For a leg prosthesis's pocket remote, design the front half of the case. The origin is the centre of the case's back; x is to the right, y toward the display, z to the front.

- The case is 43 × 67 × 13 mm. The back half keeps a rim on the left and both ends and leaves an opening 59.8 mm long from x = -18.1. On the right it stops at z = 5.
- Circuit board: 35 × 58 mm, centred on (0.5, 0), front face at z = 7.5, screwed through at (-12, -25) and (14, -1) by 2.2 × 9.5 mm tapping screws that come from behind, their heads seated at z = 2.4.
- Display: 32 × 19 mm, 3.4 mm thick on the board, visible area 30 × 16 mm, both centred on (1, 17.5). A clear window 33 × 24 × 1 mm at (1, 15.5) must lie flush.
- Five rubber keys, 9.6 × 7.6 mm at the foot, form a cross centred on (1, -13.5), spaced 10.6 and 8.6 mm.
- Drops, pockets, sweaty hands. 3,000 a year.

One ABS moulding makes the face and the right side, and drops into the back half with 0.15 to 0.2 mm of gap at the face's left edge and ends. The face is 2 mm thick, so its underside at z = 11 clears the 10.9 mm high display by 0.1 mm. With only the two posts and the right wall to bear the face, about 1 N on its upper left corner would close that gap and load the glass. So a rib 1.2 mm thick and 3.5 mm high stands on the board, 0.4 mm off the display's left, upper and lower edges, with a gap of 14 mm in the middle of the lower edge for the display's lead. Along that edge the rib hangs from the window's ledge, only 1 mm thick, where adhesive covers any sink mark. The board's designer is asked to keep parts off the strip under the rib. The board itself is held only by the same two screws and would sag under the rib, so the back half's designer is asked for a post 3 mm across under the board's upper left corner, at (-15, 27), that reaches up to z = 6.5. The right wall reaches down to the back half's edge at z = 5. It is 59.4 mm long and leaves less than 0.2 mm at each end; a wall of 57.5 mm would leave a slot 1.1 mm wide and 6 mm high there, which lets sweat and dust in. To cover the wall, the face's two right corners have a radius of only 0.6 mm, where the left ones have 2 mm.

A pocket 1 mm deep takes the clear window flush. The 30 × 16 mm opening behind it leaves a ledge for adhesive.

The keys stand so close that their holes, each 1.2 mm larger than a key, run together into one cross-shaped opening. Round it the face is sunk by 0.4 mm.

Two posts, 4.8 mm across, stand on the board and clamp it when the screws are driven. Their 1.7 mm holes are 4.5 mm deep and end at z = 12, 0.6 mm below the sunk face. With its head at z = 2.4 a 9.5 mm screw ends at z = 11.9, but tapping screws vary by 0.8 mm in length, and the longest would come through the face. So the back half's designer is asked to seat the heads at z = 1.6 instead of 2.4: a pan head, 1.6 mm high, still lies flush there, the longest screw ends at z = 11.9 and none shows, and the shortest still enters its post by 2.8 mm. Two small nubs stand on the right side.

The model, in FreeCAD, shows only the front half:

```python
"""Remote front."""

import math
import FreeCAD as App
import Part
from FreeCAD import Vector

DRAFT = 1
DOWN = Vector(0, 0, -1)
BOARD_THICK = 1
REMOTE, REMOTE_RIM, REMOTE_WALL, REMOTE_SPLIT = (43, 67, 13), 3.6, 2, 5
DISPLAY, DISPLAY_AT, LENS, LENS_AT = (30, 16), (1, 17.5), (33, 24, 1), (1, 15.5)
KEY_AT = (1, -13.5)
KEY_SIZE = (10, 8)  # nominal: the rubber keys are 0.4 smaller
KEY_PITCH = (10.6, 8.6)
SIDE_NUBS, SIDE_NUB = (-17, 16), (0.6, 3.5, 5)  # along its right side; proud, long, high
KEY_FIELD = (35, 28, 2, 0.4)  # sunk round the keys: width, height, corner, depth
REMOTE_BOARD_Z = 6.5
REMOTE_SCREWS = [(-12, -25), (14, -1)]
# The rib round the display, which keeps the face off the glass: middle x and y, width, height. The gap below is for the display's lead
DISPLAY_RIB = [(-16, 17.5, 1.2, 21), (0.5, 28, 33, 1.2), (-11, 7, 10, 1.2), (12.5, 7, 9, 1.2)]
FACE_CORNERS = (2, 0.6)  # left, as in the back half's opening; right, to cover the wall's ends


def outline(corners, z):
    """A level wire through the square corners (x, y, radius), each rounded by its radius if it has one."""
    spots, runs = [Vector(x, y, z) for x, y, radius in corners], []
    for k, (x, y, radius) in enumerate(corners):
        here = spots[k]
        if not radius:
            runs.append([here])
            continue
        back = (spots[k - 1] - here).normalize()
        on = (spots[(k + 1) % len(spots)] - here).normalize()
        runs.append([here + back * radius, here + (back + on) * (radius * (1 - math.sqrt(0.5))), here + on * radius])
    edges = []
    for run, following in zip(runs, runs[1:] + runs[:1]):
        if len(run) == 3:
            edges.append(Part.Arc(*run).toShape())
        if (following[0] - run[-1]).Length > 1e-6:
            edges.append(Part.LineSegment(run[-1], following[0]).toShape())
    return Part.Wire(edges)


def slab(x, y, z, width, height, radius, thick, draft=0):
    """A rounded rectangle about a point, drawn out downwards; with draft it narrows as it goes."""
    def rim(depth):
        less = depth * math.tan(math.radians(draft))
        corner = radius - less if radius else 0
        return outline([(x + u * (width / 2 - less), y + v * (height / 2 - less), corner) for u, v in ((1, 1), (-1, 1), (-1, -1), (1, -1))], z - depth)
    if draft:
        return Part.makeLoft([rim(0), rim(thick)], True, True)
    return Part.Face(rim(0)).extrude(DOWN * thick)


KEYS = [(KEY_AT[0] + u * KEY_PITCH[0], KEY_AT[1] + v * KEY_PITCH[1]) for u, v in ((0, 0), (1, 0), (0, 1), (-1, 0), (0, -1))]
REMOTE_UNDER = REMOTE[2] - REMOTE_WALL
REMOTE_BOARD_TOP = REMOTE_BOARD_Z + BOARD_THICK

wide, long, thick = REMOTE
inside = long - 2 * REMOTE_RIM - 0.3


def face_rim(z):
    """The face's edge at that height."""
    less = (thick - z) * math.tan(math.radians(DRAFT))
    left, right, end = REMOTE_RIM - wide / 2 + less, wide / 2 - less, inside / 2 - less
    at_left, at_right = (radius - less for radius in FACE_CORNERS)
    return outline([(right, end, at_right), (left, end, at_left), (left, -end, at_left), (right, -end, at_right)], z)


shell = Part.makeLoft([face_rim(REMOTE_UNDER), face_rim(thick)], True, True)

added = [slab((wide - REMOTE_WALL) / 2 - 0.1, 0, REMOTE_UNDER, REMOTE_WALL, inside - 0.1, 0.6, REMOTE_UNDER - REMOTE_SPLIT, DRAFT)]
for x, y, width, height in DISPLAY_RIB:
    added.append(slab(x, y, REMOTE_UNDER, width, height, 0, REMOTE_UNDER - REMOTE_BOARD_TOP, DRAFT))
for y in SIDE_NUBS:
    added.append(slab(wide / 2 - SIDE_NUB[0], y, thick, 4 * SIDE_NUB[0], SIDE_NUB[1], 0.8, SIDE_NUB[2], DRAFT))

cuts = [
    slab(*LENS_AT, thick, LENS[0] + 0.2, LENS[1] + 0.2, 1.5, LENS[2]),
    slab(*DISPLAY_AT, thick, *DISPLAY, 0.5, REMOTE_WALL),
    slab(*KEY_AT, thick, *KEY_FIELD),
]
for x, y in KEYS:
    cuts.append(slab(x, y, thick, KEY_SIZE[0] + 0.8, KEY_SIZE[1] + 0.8, 0, REMOTE_WALL))

for x, y in REMOTE_SCREWS:
    length = REMOTE_UNDER - REMOTE_BOARD_TOP
    added.append(Part.makeCone(4.8 / 2, 4.8 / 2 - length * math.tan(math.radians(DRAFT)), length, Vector(x, y, REMOTE_UNDER), DOWN))
    cuts.append(Part.makeCylinder(1.7 / 2, 4.5, Vector(x, y, REMOTE_BOARD_TOP)))

shell = shell.multiFuse(added).removeSplitter()
for tool in cuts:
    shell = shell.cut(tool)

result = shell.removeSplitter()
Part.show(result)
```
